A stage costume carries a pointed yellow cone on each upper arm, seen by the audience from all round. The cone stands on a flat mount of 124 mm outside diameter that swings with the arm. From the mount's centre, screws come up through it at (0, -53), (32, 30) and (-32, 30) mm: 4.2 mm tapping screws that stand 9 mm proud. A space 180 mm across and 270 mm long is clear about the mount's axis. The only load is the cone's own weight in motion, and every gram is lifted by the shoulder's motor. Four are needed a year.

Four hollow cones a year don't pay for a mould, so they are printed in PA12 powder and painted yellow. Printing also lets the screw bosses grow inside the shell, out of sight.

The foot matches the mount's 124 mm. From there the shell flares to a rounded belly 161 mm across, which overhangs the mount, then runs up to a blunt tip at 240 mm. Both sizes stay inside the clear space.

With nothing but its own weight to carry, the shell is thin: 1.7 mm at the flare, rather over 2 mm along the cone and about 3 mm near the tip. It comes to roughly 0.2 kg. The underside is open, so loose powder falls out.

A ledge 3 mm thick runs round the foot inside. Three bosses, 11 mm across and 12 mm high, join it at the screw places. Their 3.3 mm holes let the tapping screws cut their own thread, and are deeper than the 9 mm that enters.

The model, in CadQuery:

```python
"""Cone."""

import cadquery as cq

CONE_FOOT = 62
CONE_R = 80
CONE_BELLY = 22
CONE_H = 240
CONE_WALL = 2
CONE_LEDGE, CONE_SCREWS = 47, ((0, -53), (32, 30), (-32, 30))


def cone_section(wall):
    return (
        cq.Sketch()
        .polygon(
            [
                (0, 0),
                (CONE_FOOT - wall * 1.2, 0),
                (CONE_R + 5 - wall * 1.2, CONE_BELLY),
                (5 - wall, CONE_H - wall * 2),
                (0, CONE_H - wall * 2),
                (0, 0),
            ]
        )
        .vertices(">X")
        .fillet(26 - wall)
        .reset()
        .vertices(">Y and (not <X)")
        .fillet(5 - wall)
        .reset()
    )


def cone_body(wall):
    return (
        cq.Workplane("XZ")
        .placeSketch(cone_section(wall))
        .revolve(360, (0, 0, 0), (0, 1, 0))
    )


# a ledge for the screw bosses
ledge = cq.Workplane("XY").circle(CONE_FOOT - 1).circle(CONE_LEDGE).extrude(3)
bosses = cq.Workplane("XY").pushPoints(CONE_SCREWS).circle(5.5).extrude(12)
holes = cq.Workplane("XY").pushPoints(CONE_SCREWS).circle(1.65).extrude(12)

result = (
    cone_body(0)
    .cut(cone_body(CONE_WALL))
    .union(ledge)
    .union(bosses)
    .cut(holes)
)
```
